We need a pinion that passes a servo motor's torque to the wheel that turns a robot's base axis. Distances run from the motor's flange face along its shaft.

The shaft is Ø22 and 55 long, with a 6 mm key that stands 2.5 proud, a collar that ends at 6.5, and an M6 thread 16 deep in its end. The wheel has 78 spur teeth of module 2, 20° pressure angle; it lies between 42 and 58, with its axis 100 mm from the shaft's. The housing's floor is at 67, with a Ø13 pocket down to 70.5 in line with the shaft.

Peak torque at the pinion is 10 N m, in both directions, at up to 3,000 rpm. It runs in grease and must not work loose or shift along the shaft. Yearly need: 300.

A 100 mm centre distance at module 2 means 100 teeth in all, so the pinion gets 22. Peak tooth force is 10 / 0.022 = 455 N. Over the 16 mm wheel that is about 43 N/mm² at the tooth root, which is low; wear from constant reversing matters more. Hence 42CrMo4, hobbed and induction hardened, with the bore ground last so that it runs true after hardening.

The teeth are 19 wide, from 40 to 59, and overlap the wheel at both ends. A plain Ø36 hub fills the way back to the collar, which sets the position. The whole piece is 52.5 long and ends 4 mm past the shaft, so a washer under an M6 end screw clamps the pinion and not the shaft's tip. The keyway runs right through for broaching and leaves more than 5 mm of steel under the tooth roots.

The model, in build123d:

```python
"""J1 pinion. Here z = 0 is the hub's end on the shaft's collar, 6.5 from the motor's flange face, and z runs toward the shaft's tip."""

import math
from typing import NamedTuple
from build123d import *

def polar(radius, angle):
    return radius * math.cos(math.radians(angle)), radius * math.sin(math.radians(angle))


class Motor(NamedTuple):
    """An AC servo motor. Its flange face is z = 0, the shaft points up, the plugs to -y."""
    frame: float
    flange: float
    ends: tuple  # how far stator, brake and encoder reach behind the face
    pilot: tuple
    circle: float
    screw: int
    shaft: tuple
    key: tuple  # width, and how far it stands out
    rotor: float
    plug: float
    cap: float
    end_screw: tuple  # thread and depth in the shaft's end


MOTOR_130 = Motor(130, 13, (128, 166, 208), (110, 5), 145, 8, (22, 55), (6, 2.5), 70, 44, 82, (6, 16))
J1_GEARS = (2, 22, 78)
BACKLASH = 0.08
J1_PINION_W = 19
J1_PINION_L = 52.5
J1_PINION_D, J1_WHEEL_D = [J1_GEARS[0] * (teeth + 2) for teeth in J1_GEARS[1:]]
J1_PINION = [(22, 0, 0.5), (36, 0, 0.5), (36, J1_PINION_L - J1_PINION_W), (J1_PINION_D, J1_PINION_L - J1_PINION_W, 0.5), (J1_PINION_D, J1_PINION_L, 0.5), (22, J1_PINION_L, 0.5)]


def broken(points):
    """An outline of (d, z) or (d, z, chamfer) as plain (radius, z) corners."""
    corners, out = [Vector(p[0] / 2, p[1]) for p in points], []
    for k, (p, here) in enumerate(zip(points, corners)):
        ends = [corners[k - 1], corners[(k + 1) % len(corners)]]
        out += [here + (end - here).normalized() * p[2] for end in ends] if len(p) > 2 and p[2] else [here]
    return [(v.X, v.Y) for v in out]


def half_section(points, plane=Plane.XY):
    """The face that, turned about the plane's z, gives the round piece with this outline."""
    return Face(Wire.make_polygon([plane.from_local_coords((r, 0, z)) for r, z in broken(points)]))


def box(x, y, z):
    return Solid.make_box(x[1] - x[0], y[1] - y[0], z[1] - z[0], Plane((x[0], y[0], z[0])))


def teeth(module, count):
    """Involute teeth of 20 degrees, one of them on +x. The blank gives them their tips."""
    pitch = module * count / 2
    base, tip, root = pitch * math.cos(math.radians(20)), pitch + 1.1 * module, pitch - 1.25 * module
    roll = lambda r: math.degrees(math.sqrt(max(r * r / base / base - 1, 0)) - math.acos(min(base / r, 1)))
    half = lambda r: 90 / count - math.degrees(BACKLASH / 2 / pitch) + roll(pitch) - roll(r)
    low = root + 0.3 * module
    flank = [(root, half(low) + math.degrees(0.22 * module / root))] + [(r := low + (tip - low) * k / 5, half(r)) for k in range(6)]
    edges = []
    for k in range(count):
        up, down, onward = [[Vector(polar(r, 360 * (k + step) / count + way * a)) for r, a in flank] for step, way in ((0, -1), (0, 1), (1, -1))]
        edges += [Edge.make_spline(up), Edge.make_three_point_arc(up[-1], polar(tip, 360 * k / count), down[-1]), Edge.make_spline(down[::-1]),
                  Edge.make_three_point_arc(down[0], polar(root, 360 * (k + 0.5) / count), onward[0])]
    return Solid.extrude(Face(Wire(edges)).translate((0, 0, -10)), (0, 0, 80))


def keyway(motor, start, end):
    """A DIN 6885 keyway toward +x, for this motor's shaft."""
    return box((0, motor.shaft[0] / 2 + motor.key[1] + 0.3), (-motor.key[0] / 2, motor.key[0] / 2), (start, end))


with BuildPart() as pinion:
    revolve(half_section(J1_PINION), Axis.Z)
    add(teeth(*J1_GEARS[:2]), mode=Mode.INTERSECT)
    add(keyway(MOTOR_130, -1, J1_PINION_L + 1), mode=Mode.SUBTRACT)

result = pinion.part
```
